- Closes the open end of a bearing bore in an aluminium block against dust. It must come off by hand tool and go back on.
- Depths count from the block's side face.
- Bore: 47.02 mm with a 0.5 mm lead-in. A 48.2 mm groove runs from 5.5 to 7.35 mm deep.
- A circlip begins 9.65 mm deep.
- Four M6 holes on a 42 mm square surround the bore and must stay free; a circle of 52 mm clears them.
- No load beyond its own grip.
- 3,000 a year, dry hall.

With no load to carry, the cap only has to snap, so I mould it in HDPE, which bends without cracking. The head is 50 mm across and leaves the screw holes free.

A full ring would be too stiff to snap in. The skirt is therefore slit into eight fingers, 1.1 mm thick. Their bead is 47.7 mm across, so each finger bends in 0.34 mm to pass the bore. Over 6.1 mm of length that is a strain of 1.5 x 1.1 x 0.34 / 6.1² = 1.5%.

The bead has a 20 degree ramp for pushing in and a 30 degree ramp that bears on the groove's edge and lets the cap out again. The skirt ends 7.6 mm deep, 2 mm short of the circlip. A notch 0.8 mm high under the rim takes a screwdriver blade.

The notch stands over a slit, and the bore's lead-in opens to 24.0 mm from the axis. A notch that reached in to the skirt, at 23.4 mm, would let dust in through a gap about 8 mm long and up to 0.4 mm wide. It therefore stops 24.2 mm from the axis, so that the rim closes on the block behind it. The blade still gets 0.8 mm under the rim.

The model, in build123d:

```python
"""Bore cap. Eight fingers snap into a shallow groove of the bore. A blade in the notch lifts it off."""

from math import radians, tan
from build123d import *

BORE_D = 47
SEAT_D = BORE_D + 0.02  # the block's bore, within H7
CAP_D, CAP_H, CAP_WALL = 50, 3, 2.2
SKIRT_D, SKIRT_WALL, FINGERS, FINGER_GAP = 46.8, 1.1, 8, 12
BEAD_D, BEAD_LAND, BEAD_LEAD, BEAD_RETURN = 47.7, 0.3, 20, 30  # the ramps in degrees
BEAD_GROOVE_IN = 5.5
BEAD_Z = BEAD_GROOVE_IN + (BEAD_D - SEAT_D) / 2 / tan(radians(BEAD_RETURN))  # the return ramp bears on the groove's edge
SKIRT_L = BEAD_Z + BEAD_LAND + (BEAD_D - SKIRT_D) / 2 / tan(radians(BEAD_LEAD))
NOTCH_W, NOTCH_H = 7, 0.8  # under the rim, for a screwdriver
NOTCH_Y = 24.2  # where the notch stops, from the axis; the rim behind it covers the bore's lead-in, which opens to 24.01
DRAFT = 1


def outline(corners):
    """A face through corners (x, y) or (x, y, radius)."""
    area = sum(a[0] * b[1] - a[1] * b[0] for a, b in zip(corners, [*corners[1:], corners[0]]))
    with BuildSketch() as sketch:
        Polygon(*[c[:2] for c in corners[::1 if area > 0 else -1]], align=None)
        for radius in sorted({c[2] for c in corners if len(c) > 2}):
            spots = [Vector(c[:2]) for c in corners if c[2:] == (radius,)]
            fillet([v for v in sketch.vertices() if any((Vector(v) - s).length < 1e-6 for s in spots)], radius)
    return sketch.sketch.face()


def lathe_section(corners):
    """A half section (radius, z), to be revolved about Z."""
    return Plane.XZ * outline(corners)


def cap_section():
    """The head and its skirt, before the skirt is slit. The bead has a ramp each way."""
    r, skirt, bead, inside = CAP_D / 2, SKIRT_D / 2, BEAD_D / 2, SKIRT_D / 2 - SKIRT_WALL
    root = BEAD_Z - (bead - skirt) / tan(radians(BEAD_RETURN))
    return lathe_section([(0, CAP_H), (r - 0.1, CAP_H, 2), (r, 0), (skirt, 0), (skirt, -root), (bead, -BEAD_Z), (bead, -BEAD_Z - BEAD_LAND),
                          (skirt, -SKIRT_L), (inside + 0.1, -SKIRT_L), (inside, CAP_H - CAP_WALL, 0.6), (0, CAP_H - CAP_WALL)])


def cap_notch(length):
    """The pry notch under the rim, from just outside the bore's lead-in out along +Y."""
    with BuildPart() as part:
        with BuildSketch(Plane.XZ.offset(-NOTCH_Y)):
            Trapezoid(NOTCH_W + NOTCH_H, NOTCH_H, 60, align=(Align.CENTER, Align.MIN))
        extrude(amount=-length)
    return part.part


with BuildPart() as part:
    revolve(cap_section())
    with BuildSketch():
        with PolarLocations(SKIRT_D / 2 - SKIRT_WALL, FINGERS):
            Rectangle(4 * SKIRT_WALL, FINGER_GAP)
    extrude(amount=-SKIRT_L, taper=-DRAFT, mode=Mode.SUBTRACT)
    add(cap_notch(CAP_D - SKIRT_D), mode=Mode.SUBTRACT)

result = part.part
```
